Behind each propeller of a small boat the hub ends bluntly, 41 mm across. Close it off with a fairing that turns with the hub at 3,800 rpm. Two per boat, 80 a year.

Datum: the hub's after face, on the axis. A spigot 14 mm across stands 2 mm out of it. Three M3 x 16 cap screws, on a 22 mm circle at 30, 150 and 270 degrees, come in from astern through the fairing and the hub. Their threads start 5 mm ahead of the face and are 7 mm deep. These screws also carry the propeller's 0.9 N m. Between them, at 90, 210 and 330 degrees, three 3 mm holes discharge the water that has cooled and lubricated the motor; it must get out freely. It works under water and has nothing behind it.

Under water, turning, with deep holes through a tapering body: PA12 from nylon powder does this without tooling, printed axis upright so that the socket is round and the piece runs true.

The flank leaves the hub parallel to the axis at 41 mm and curves in over 38 mm to a small rounded tip, so the flow closes gradually.

A socket 14.5 mm across and 2.3 mm deep takes the hub's spigot with 0.25 mm a side and 0.3 mm to spare in depth. The faces therefore meet before the spigot bottoms.

The screw heads seat 5 mm behind the joint. A 16 mm screw then passes 10 mm of plastic and engages 6 mm of thread. The 6.2 mm counterbores run out astern, with the heads well below the surface. Three 3 mm water holes run straight through to the tapered flank.

CAD program (build123d, mm):

```python
"""Tail cone. X is the shaft's axis and points astern; the hub's after face lies at x = TAIL_X = 40.25, not at the origin."""

import math
from build123d import *

CLEAR = {3: 3.4, 4: 4.5, 5: 5.5, 6: 6.6}
WATER_HOLE = 3
SINTER_PLAY = 0.25  # a side, at every seat of a sintered piece
TUBE_L = 26
BUSH_FLANGE_T = 2
END_FLOAT = 0.25
BELL_END = 7
BELL_SCREW_R = 11
BELL_X = TUBE_L + BUSH_FLANGE_T + END_FLOAT
BELL_FACE = BELL_X + BELL_END
HUB_D = 41
HUB_END = 5
TAIL_X, TAIL_L, TAIL_SEAT, TAIL_SPIGOT_D = BELL_FACE + HUB_END, 38, 5, 14
THIRDS = (30, 150, 270)
FLUSH_HOLES = (90, 210, 330)  # water runs in at the nose, through both bushes, and out through bell, hub and tail cone
BOTTOM = (Align.CENTER, Align.CENTER, Align.MIN)


def around(radius, angles):
    return [(radius * math.cos(math.radians(a)), radius * math.sin(math.radians(a))) for a in angles]


def axial_holes(x0, x1, d, places):
    """Cuts holes along X at the given y, z into the part that is being built."""
    with BuildPart() as holes:
        with Locations(Plane.YZ.offset(x0)), Locations(*places):
            Cylinder(d / 2, x1 - x0, align=BOTTOM)
    add(holes.part, mode=Mode.SUBTRACT)


socket = TAIL_SPIGOT_D / 2 + SINTER_PLAY
with BuildPart() as cone:
    with BuildSketch():
        with BuildLine():
            Polyline((TAIL_X + TAIL_L, 0), (TAIL_X + 2.3, 0), (TAIL_X + 2.3, socket), (TAIL_X, socket), (TAIL_X, HUB_D / 2))
            flank = TangentArc((TAIL_X, HUB_D / 2), (TAIL_X + TAIL_L - 2, 4), tangent=(1, 0))
            TangentArc((TAIL_X + TAIL_L, 0), flank @ 1, tangent=(0, 1))
        make_face()
    revolve(axis=Axis.X)
    axial_holes(TAIL_X, TAIL_X + TAIL_SEAT, CLEAR[3], around(BELL_SCREW_R, THIRDS))
    axial_holes(TAIL_X + TAIL_SEAT, TAIL_X + TAIL_L, 6.2, around(BELL_SCREW_R, THIRDS))
    axial_holes(TAIL_X, TAIL_X + TAIL_L, WATER_HOLE, around(BELL_SCREW_R, FLUSH_HOLES))

result = cone.part
```
